Inside a bench tester, this part carries a 24 V supply, 78 x 51 x 28 mm and 170 g, with two M3 threads 55 mm apart in its back, and a stepper driver, 86 x 55 x 20 mm and 90 g, with two 3.5 mm holes 79 mm apart in its flange. Measured from the rear wall, the machine's middle plane and the base plate's top, the base has countersunk holes for M4 screws from below at 56 and 136 mm, both 54 mm off the middle; a load cell reaches 25.5 mm from the middle, the housing's flange comes down past 72 mm, and the display's back slopes down toward the front at 47 degrees, passing 142 mm from the rear wall at a height of 122 mm. It bears only these units' weight, indoors, and 300 are built yearly.

Between load cell and flange there are 72 - 25.5 = 46.5 mm. The panel stands upright there and carries both units on one face, the driver above the supply, so that they share one strip of the base. Panel and supply together are 30 mm deep. The two units, a 6 mm gap between them and 9.5 mm below them set the height of 122 mm.

A 26 mm foot is bent toward the same side, under the supply, which covers one of its two screws. The foot therefore has holes for pressed-in M4 nuts, and the screws come from below. The driver's screws also go into pressed-in nuts. The supply has its own threads and is screwed on through plain 3.4 mm holes from behind.

The upper front corner is cut off by 24 mm, since a square one would run into the sloping display.

The panel is 2 mm galvanised sheet, laser-cut and bent once. The zinc is protection enough inside the housing, so it needs no coating afterwards.

CAD program (CadQuery, mm):

```python
"""Supply panel. An upright sheet for supply and driver, with its foot toward +y.

x = 0 lies 42 mm from the rear wall, y = 0 lies 38 mm off the machine's middle plane, and z = 0 is the base plate's top.
"""

import cadquery as cq

CLEAR = {3: 3.4, 4: 4.5, 5: 5.5, 6: 6.6, 8: 9}  # ISO 273 medium
CLINCH_HOLE = {3: 4.2, 4: 5.4}
BEND_R = 2
PLATE_T = 2  # the sheet's thickness
PANEL_L = 108
PANEL_H = 122
PANEL_FOOT = 26
PANEL_CORNER = 24
PANEL_SCREWS = [(14, 16), (94, 16)]
SUPPLY_AT = (69, 35)
SUPPLY_HOLES = 55
DRIVER_AT = (45, 94)
DRIVER_HOLES = 79

section = [(0, 0), (PANEL_FOOT, 0), (PANEL_FOOT, PLATE_T), (PLATE_T, PLATE_T), (PLATE_T, PANEL_H), (0, PANEL_H)]
panel = (
    cq.Workplane("YZ")
    .polyline(section)
    .close()
    .extrude(PANEL_L)
    .edges("<Y and <Z")
    .fillet(BEND_R + PLATE_T)
    .edges(cq.selectors.NearestToPointSelector((PANEL_L / 2, PLATE_T, PLATE_T)))
    .fillet(BEND_R)
    .edges(">X and >Z")
    .chamfer(PANEL_CORNER)  # clears the display
)
for (x, z), span, d in ((SUPPLY_AT, SUPPLY_HOLES, CLEAR[3]), (DRIVER_AT, DRIVER_HOLES, CLINCH_HOLE[3])):
    panel = (
        panel.copyWorkplane(cq.Workplane("XZ", origin=(x, 0, z)))
        .rarray(span, 1, 2, 1)
        .hole(d, PLATE_T)
    )
panel = (
    panel.copyWorkplane(cq.Workplane("XY", origin=(0, 0, PLATE_T)))
    .pushPoints(PANEL_SCREWS)
    .hole(CLINCH_HOLE[4], PLATE_T)
)

result = panel
```
